We need the bigger of two front chain wheels for a bicycle: 46 teeth for 1/2 x 3/32 inch chain, which has 7.7 mm rollers and 2.4 mm between its inner plates.

It sits against four round pads, 12.4 mm across, on the crank's spider. They are evenly spaced on a 96 mm circle, and a 6 mm rivet passes through each. The same rivets hold a 30-tooth ring 7 mm further inboard. The rider shifts between the two under way, so the chain has to climb onto this ring promptly and drop off it cleanly.

Crank torque reaches 170 N·m. The chain is often dirty and badly oiled, and tooth wear decides the ring's life. Our shop cannot coin edges. Build rate: 20,000 a year.

Wear points to steel: C45 sheet, 2 mm thick, blanked in a progressive die and hardened. It leaves 0.2 mm each side inside the chain.

The middle is cut away to save weight, leaving a toothed rim and four lugs that reach in under the spider's pads. The torque puts 170,000/(4 x 48) = 885 N on each rivet. The chain's pull, 170,000/93 = 1,828 N, adds a quarter of itself, 457 N, and on the rivet nearest the chain the two line up: 1,342 N, still only 1,342/(6 x 2) = 112 MPa on the lug. Holes are 6.1 mm, and every pierced hole is wider than the sheet is thick.

Shifting needs three details. Both faces of the teeth are ground to a chamfer, down to about 0.9 mm at the tip, because we cannot coin it. At four places round the ring two neighbouring teeth are about 1.3 mm lower, so the chain can cross there. Four 4 mm pegs, half-sheared 1.2 mm toward the small ring in the same die, catch the chain and lift it.

The model, in CadQuery:

```python
"""Large chainring. Pegs are half sheared toward the small ring, and pick the chain up."""

from math import acos, cos, radians, sin, tan
import cadquery as cq

PITCH = 12.7
ROLLER_SEAT = 3.95
TOOTH_ANGLE = 22
TOOTH_CHAMFER = 0.6
RING_GATES = 4
PEG_CIRCLE = 83
PEG_D = 4
PEG_H = 1.2
RINGS = (46, 30)
RING_T = 2
RIVET_CIRCLE = 48
RIVET_D = 6


def corner_arcs(corners):
    """For each corner (x, y, radius): where its arc begins, its middle, and where it ends."""
    points = [cq.Vector(x, y) for x, y, _ in corners]
    for i, (p, (_, _, r)) in enumerate(zip(points, corners)):
        a, b = (points[i - 1] - p).normalized(), (points[(i + 1) % len(points)] - p).normalized()
        half = acos(a.dot(b)) / 2
        yield p + a * (r / tan(half)), p + (a + b).normalized() * (r / sin(half) - r), p + b * (r / tan(half))


def outline(corners):
    """A closed wire with straight sides and rounded corners, on the ring's lower face."""
    arcs = list(corner_arcs(corners))
    last = arcs[-1][2]
    wire = cq.Workplane("XY", origin=(0, 0, -RING_T / 2)).moveTo(last.x, last.y)
    for start, middle, end in arcs:
        wire = wire.lineTo(start.x, start.y).threePointArc((middle.x, middle.y), (end.x, end.y))
    return wire.close()


def around(corners, count, start=0):
    """Corners (radius, angle, rounding), repeated round the origin."""
    return [
        (r * cos(radians(start + a + 360 * k / count)), r * sin(radians(start + a + 360 * k / count)), rounding)
        for k in range(count)
        for r, a, rounding in corners
    ]


def pitch_radius(n):
    return PITCH / 2 / sin(radians(180 / n))


def teeth(n, gates=0):
    """A chain wheel's outline, with a roller's seat on +x. At each shift gate two teeth are lower, so that the chain can cross."""
    seat = sin(radians(TOOTH_ANGLE + 180 / n))
    low = {n * g // gates + k for g in range(gates) for k in (0, 1)}
    root = pitch_radius(n) - ROLLER_SEAT / seat
    tip = root * seat / sin(radians(TOOTH_ANGLE))
    return [
        corner
        for k in range(n)
        for corner in around([(root, 0, ROLLER_SEAT), (tip, 180 / n, 1.8 if k in low else 1)], 1, 360 * k / n)
    ]


n = RINGS[0]
t = RING_T
window = around([(68, -27, 8), (66.5, 0, 60), (68, 27, 8), (39, 34, 4), (39, 56, 4)], 4)

# The chamfer that leads a tooth into the chain, on both faces
r = pitch_radius(n)
flanks = (
    cq.Workplane("XZ")
    .polyline([
        (0, t / 2),
        (r, t / 2),
        (r + 3.6, t / 2 - TOOTH_CHAMFER),
        (r + 3.6, TOOTH_CHAMFER - t / 2),
        (r, -t / 2),
        (0, -t / 2),
    ])
    .close()
    .revolve(360, (0, 0, 0), (0, 1, 0))
)

pegs = (
    cq.Workplane("XY", origin=(0, 0, -t / 2))
    .polarArray(PEG_CIRCLE, 20, 360, RING_GATES)
    .circle(PEG_D / 2)
    .extrude(-PEG_H)
)

result = (
    outline(teeth(n, RING_GATES))
    .extrude(t)
    .cut(outline(window).extrude(t))
    .intersect(flanks)
    .faces(">Z").workplane(origin=(0, 0, 0))
    .polarArray(RIVET_CIRCLE, 45, 360, 4)
    .hole(RIVET_D + 0.1)
    .faces(">Z").workplane(origin=(0, 0, 0))
    .polarArray(76, 45, 360, 4)
    .hole(7)
    .faces(">Z").workplane(origin=(0, 0, 0))
    .polarArray(PEG_CIRCLE, 20, 360, RING_GATES)
    .hole(PEG_D, PEG_H)
    .union(pegs)
)
```
